- A braided cable, about 7 mm thick, is plugged into the round driver board on the back of a robot's hip pitch drive. From there it goes down the hollow shaft and twists by up to 100° as the hip swings.
- The part must hold the cable beside the board's centre, so that no twist or pull reaches the plug.
- Datum: the board's centre and its top face. The cable crosses the holding point along x, 16 mm from the centre.
- Two of the board's own M3 x 8 fixing screws, at x = 16 and y = ±27.7 mm, may be shared, with longer screws in their place.
- Components stand on the board between these screws, and the part must not touch them.
- It must insulate: the board carries 57.6 V.
- Needed: 8 a year.

The load is a light tug, the part must insulate, and eight a year pay for no tool. So it is printed in nylon powder, in PA12.

It is a small bridge. Two round feet, 7 mm across and 8 mm high, stand on the board at the shared screws, with 3.4 mm holes right through. The screws here are M3 x 16, longer than the board's own by the height of a foot. A beam 6 mm wide and 4 mm thick joins their tops, so 4 mm stay free above the board for components.

At mid-span the beam widens to a pad of 9 by 16 mm. Two slots of 4.5 by 2.5 mm go through it, with 5.5 mm of material between them. A cable tie passes down one slot and up the other, and draws the cable onto the pad. Under the pad the tie takes about 1 mm of the free height, so components there must stay below 3 mm. The slots lie on either side of the cable's line, so the tie grips square to it.

The model, in CadQuery:

```python
"""Cable bridge. Stands on two of a driver's screws; the cable is tied to it, so that no twist reaches the plug"""

import math
import cadquery as cq

CLEARANCE = {3: 3.4, 4: 4.5, 5: 5.5, 6: 6.6, 8: 9}
BOARD_SCREW_R, BOARD_SCREWS = 32, (60, 180, 300)
BRIDGE_HIGH = 8  # the cable bridge over a hip pitch driver


def polar(radius, angle, centre=(0, 0)):
    return centre[0] + radius * math.cos(math.radians(angle)), centre[1] + radius * math.sin(math.radians(angle))


def at_angles(radius, angles, centre=(0, 0)):
    return [polar(radius, angle, centre) for angle in angles]


BRIDGE_FEET = at_angles(BOARD_SCREW_R, BOARD_SCREWS[::2])

top = cq.Workplane("XY", origin=(BRIDGE_FEET[0][0], 0, BRIDGE_HIGH))
beam = top.rect(6, math.dist(*BRIDGE_FEET)).extrude(-4)
pad = top.rect(9, 16).extrude(-4).edges("|Z").fillet(1)
slots = top.pushPoints([(0, -4), (0, 4)]).rect(4.5, 2.5).extrude(-4)

bridge = (
    cq.Workplane("XY")
    .pushPoints(BRIDGE_FEET)
    .circle(3.5)
    .extrude(BRIDGE_HIGH)
    .union(beam)
    .union(pad)
    .cut(slots)
    .faces(">Z")
    .workplane(origin=(0, 0, BRIDGE_HIGH))
    .pushPoints(BRIDGE_FEET)
    .hole(CLEARANCE[3])
)

result = bridge
```
